In a piston-spreading screw jack, this stud joins one pressure plate to a turning coupler and moves 12.5 mm out of it; all positions are from the plate's inner face, with the jack closed. The plate is 4 mm thick, with a 7.5 mm square hole (corner radius 1.5) and a 90° countersink 11 mm wide in its far face, which must stay flush; the coupler has an M24 × 1.5 right-hand thread from 0.3 to 21.5 mm and a floor at 24 mm that is the closed stop, and a spring clip rubs on a 21 mm diameter and must stop the stud at full travel with its face at 5 mm. The opposite screw's 17.5 mm nut comes in along the axis to 4.5 mm from the plate; the stud bears 5 kN at 25 mm off its axis, 17 N m of torque and 5.2 kN at the clip, greased, 8,000 a year.

The clip's face is at 5 mm and the travel is 12.5 mm, so the thread must begin 17.5 mm from the plate. It runs to the tip at 24 mm, which meets the coupler's floor. That is 6.5 mm of thread, 3.7 turns after the 1 mm chamfer. Below it the shank is plain, 21 mm across, for the clip to rub on.

An 18 mm bore, 20 mm deep, lets the opposite nut in with 0.25 mm all round and 0.5 mm at the floor. It leaves a 1.5 mm wall in the shank. With the load off the axis that wall sees 125,000 / 418 + 5,000 / 92 = 353 MPa, so the bar must yield at 450 or more.

The square end is riveted into the countersink. It has to spread without splitting, which calls for a cold-heading steel, 23MnB4, left soft there. Only the thread and the shoulder that meets the clip are induction-hardened, to 32 HRC. The stud is turned, and the square milled.

The model, in CadQuery:

```python
"""Large stud. The shank bears on the plate at z = 0."""

import cadquery as cq

CLOSED = 40
LARGE_D = 24
THREAD_CHAMFER, EDGE = 1, 0.5
PLATE_T = 4
SINK_D, SINK_RIM = 11, 0.4  # each stud is riveted flush into a countersink; the rim of its head lies this much lower
SQUARE, SQUARE_R = 7.5, 1.5  # the square spigot under that head keys the plate
GAP = CLOSED - 2 * PLATE_T
COLLAR_T = 1
NUT_L = 7  # the coupler's small thread
LARGE_L = GAP - COLLAR_T - NUT_L  # closed, its tip meets the floor of the coupler's chamber
LARGE_THREAD_L, SHANK_D = 6.5, 21  # a short thread on a plain shank
NEST_D, NEST_DEPTH = 18, 20  # the small stud and its nut nest in the large one


def turned(points):
    """A body of revolution about Z; points are (radius, z)."""
    return cq.Workplane("XZ").polyline(points).close().revolve(360, (0, 0, 0), (0, 1, 0))


def spigot():
    """A stud's square end, below z = 0, riveted into the plate."""
    rim = SINK_D / 2 - SINK_RIM
    head = turned([(0, -PLATE_T), (rim - SINK_RIM, -PLATE_T), (rim, SINK_RIM - PLATE_T), (0, SINK_D / 2 - PLATE_T)])
    return cq.Workplane("XY").rect(SQUARE, SQUARE).extrude(-PLATE_T).edges("|Z").fillet(SQUARE_R).union(head)


r, shank, bore = LARGE_D / 2, SHANK_D / 2, NEST_D / 2
shoulder, floor = LARGE_L - LARGE_THREAD_L, LARGE_L - NEST_DEPTH
stud = turned([(0, 0), (shank, 0), (shank, shoulder), (r, shoulder), (r, LARGE_L - THREAD_CHAMFER), (r - THREAD_CHAMFER, LARGE_L),
               (bore + EDGE, LARGE_L), (bore, LARGE_L - EDGE), (bore, floor), (0, floor)])

result = stud.union(spigot())
```
